Under the coil of a disk drive's arm lies a magnet, and this part carries it and leads its flux back. Positions are from the arm's pivot, z from the base's seats.

1. Magnet: an arc, radii 14 to 26, 3 thick, reaching 50° either side of the 33.5° direction at its outer edge. Its two poles meet in the middle.
2. The coil's underside is at z 5.97. Leave at least 0.4 below it.
3. An upper yoke stands on it, on feet of 2.5 × 12.3 at (−13,18.2) and 8 × 2.5 at (28.1,−14.9). The magnets attract with 66 N.
4. M2 screws into the base: (−8,18.2) and (28.5,−7.7).
5. Stops for the arm: an M2 screw at (22.6,−10.75) and a hardened 2.5 m6 pin, held firmly, at (−2.9,20.8).
6. Clear the arm's hub (radius 8, one corner 11 between −39° and 3°) and a 6.8 mm post at (27,18).
7. Sealed, clean air. 2,000,000 a year.

Flux needs soft iron, so the plate is low-carbon steel DC01. It is stamped, and nickelled all over, because rust would end up on the disks.

Height sets the thickness. From the seats to the coil there are 5.97 mm; the magnet takes 3 and the gap at least 0.4, which leaves 2.57. I use 2.5, and the gap becomes 0.47. The plate still saturates where the poles meet. I accept the small loss of torque, as there is no room for more steel.

The outline covers the magnet and runs out on both sides to carry the upper yoke's feet, so the flux has a closed path. A throat on one side clears the hub, and the back edge passes inside the post.

The three screw holes are 2.5 mm. The pin's hole is reamed to 2.48 before plating, for a press fit.

CAD program (OpenSCAD, mm):

```openscad
// Lower yoke. x and y are from the drive's centre, which puts the arm's pivot at (14.5, 33); z is from the base's seats.

$fn = 96;
eps = 0.01;

PIVOT = [14.5, 33];
PARKED = 13;
SWING = 41;
HUB_R = 8;
FORK_SPLAY = 13;
STOP_D = 5.5;
OUTER_STOP_AT = 22.6;
INNER_STOP_AT = 18;
PIN_HOLE = 2.48;
YOKE_T = 2.5;
YOKE_SCREWS = [[6.5, 51.2], [43, 25.3]];
YOKE_HOLE_D = 2.5;
YOKE_THROAT = [[16.5, 45, 6], [21.3, 42.5, 3], [22.8, 38, 4], [27.2, 34.3, 4], [26.8, 28, 6], [25.7, 24.7, 1.5]];
LOWER_BACK = [[47, 29, 2], [42, 31.5, 2], [41.5, 42, 8], [33, 53.5, 15], [20, 60.5, 10], [-0.2, 58, 1.5]];
STOP_OFFSET = HUB_R + STOP_D / 2;

// The point (x, y) from the pivot, turned about it by angle.
function about_pivot(x, y, angle) =
    PIVOT + [x * cos(angle) - y * sin(angle), x * sin(angle) + y * cos(angle)];

OUTER_STOP = about_pivot(OUTER_STOP_AT, -STOP_OFFSET, PARKED - FORK_SPLAY);
INNER_STOP = about_pivot(INNER_STOP_AT, STOP_OFFSET, PARKED + SWING + FORK_SPLAY);

function xy(corner) = [corner[0], corner[1]];
function unit(v) = v / norm(v);

// The arc of radius r that rounds corner p between its neighbours a and b.
function corner_arc(a, p, b, r) =
    let (
        u = unit(a - p),
        v = unit(b - p),
        half = acos(u * v) / 2,
        centre = p + unit(u + v) * r / sin(half),
        from = p + u * r / tan(half) - centre,
        start = atan2(from[1], from[0]),
        turn = sign(v[0] * u[1] - v[1] * u[0]),
        sweep = turn * (180 - 2 * half),
        steps = ceil($fn * abs(sweep) / 360)
    )
    [for (i = [0 : steps]) centre + r * [cos(start + sweep * i / steps), sin(start + sweep * i / steps)]];

// A plate through corners [x, y, radius], listed anticlockwise.
module rounded(corners, thickness) {
    n = len(corners);
    linear_extrude(thickness)
        polygon([
            for (i = [0 : n - 1])
                each corner_arc(
                    xy(corners[(i + n - 1) % n]),
                    xy(corners[i]),
                    xy(corners[(i + 1) % n]),
                    corners[i][2]
                )
        ]);
}

module hole(at, d) {
    translate([at[0], at[1], -eps])
        cylinder(d = d, h = YOKE_T + 2 * eps);
}

LOWER_EDGE = [[-0.2, 45, 1.5], each YOKE_THROAT, [34.5, 16.6, 2], [47, 16.6, 1.5], each LOWER_BACK];

module yoke() {
    difference() {
        rounded(LOWER_EDGE, YOKE_T);
        for (at = [each YOKE_SCREWS, OUTER_STOP])
            hole(at, YOKE_HOLE_D);
        hole(INNER_STOP, PIN_HOLE);
    }
}

yoke();
```
